A benchtop spin coater turns wafers at up to 8,000 rpm on a vertical spindle. This part holds the spindle's motor unit on four posts. Datum: the spindle's axis at the level of the posts' tops, z upward, in mm.

- Posts: 16 across, at x ±42, y ±42, each with an M5 thread 13 deep.
- Motor housing: hangs below, 68 across, its shoulder at z 0. A pilot of 43.96 rises to z 8, and its seals go on up from it. Four M4 threads, 11 deep, lie on a 57 circle, on the x and y axes.
- Load: 12 N of weight (about 1.2 kg, motor and chuck included), plus 30 N when the chuck is pushed on.
- The spindle should rock as little as possible at speed.
- A drip tray hangs overhead, at z 14 out to radius 32, falling to 12.5 at radius 70. Neither this part nor its screw heads may touch it.
- Dry, 15 to 35 °C room air.
- 200 a year.

Posts and motor shoulder meet this part at one level, so a flat plate does the job. I mill it from 6061 and anodise it. The underside and the 44 bore are cut in one set-up, which keeps the bore square to the seat. The bore centres the pilot with 0.04 of play; the 4.5 and 5.5 holes are loose and only clamp.

Strength is no issue. With 42 N midway between post rows 84 apart, the moment is 42 × 84 / 4 = 882 N mm. Across the bore and two screw holes 51 × 8 is left, so the stress is 1.6 MPa.

Stiffness and headroom set the 8 mm. A 6 mm plate would bend 2.4 times as much, (8/6)³. On a 10 mm plate, M5 button heads, 2.75 high, would come within 0.1 of the tray; here they clear it by 2.

The outline is 104 square. Its R10 corners are concentric with the posts and overlap them by 2.

The part in FreeCAD (millimetres):

```python
"""Motor plate."""

import math
import FreeCAD as App
import Part
from FreeCAD import Vector

FINE = 16  # M16 x 1
CLEAR = {2.5: 2.9, 3: 3.4, 4: 4.5, 5: 5.5, FINE: 16.4}
BREAK = 0.5  # chamfer on machined edges


def grid(x, y, dx, dy):
    """Four places, dx and dy to each side of x, y."""
    return [(x + i * dx, y + j * dy) for i in (-1, 1) for j in (-1, 1)]


def circle_of(d, start=0, count=4):
    """Places evenly spaced on a circle."""
    return [(d / 2 * math.cos(a), d / 2 * math.sin(a)) for a in (math.radians(start + 360 * k / count) for k in range(count))]


POSTS = grid(0, 0, 42, 42)
PLATE_W, PLATE_T, PLATE_R = 104, 8, 10
MOTOR_PCD = 57
PILOT_D = 44

plate = Part.makeBox(PLATE_W, PLATE_W, PLATE_T, Vector(-PLATE_W / 2, -PLATE_W / 2, 0))
corners = [e for e in plate.Edges if abs(e.CenterOfMass.z - PLATE_T / 2) < 1e-3]
plate = plate.makeFillet(PLATE_R, corners)
plate = plate.cut(Part.makeCylinder(PILOT_D / 2, PLATE_T + 2, Vector(0, 0, -1)))

# all edges of the top and bottom faces, pilot included
rims = [e for e in plate.Edges if abs(e.CenterOfMass.z - PLATE_T / 2) > PLATE_T / 2 - 1e-3]
plate = plate.makeChamfer(BREAK, rims)

holes = [Part.makeCylinder(CLEAR[4] / 2, PLATE_T + 2, Vector(x, y, -1)) for x, y in circle_of(MOTOR_PCD)]
holes += [Part.makeCylinder(CLEAR[5] / 2, PLATE_T + 2, Vector(x, y, -1)) for x, y in POSTS]

result = plate.cut(holes)
Part.show(result)
```
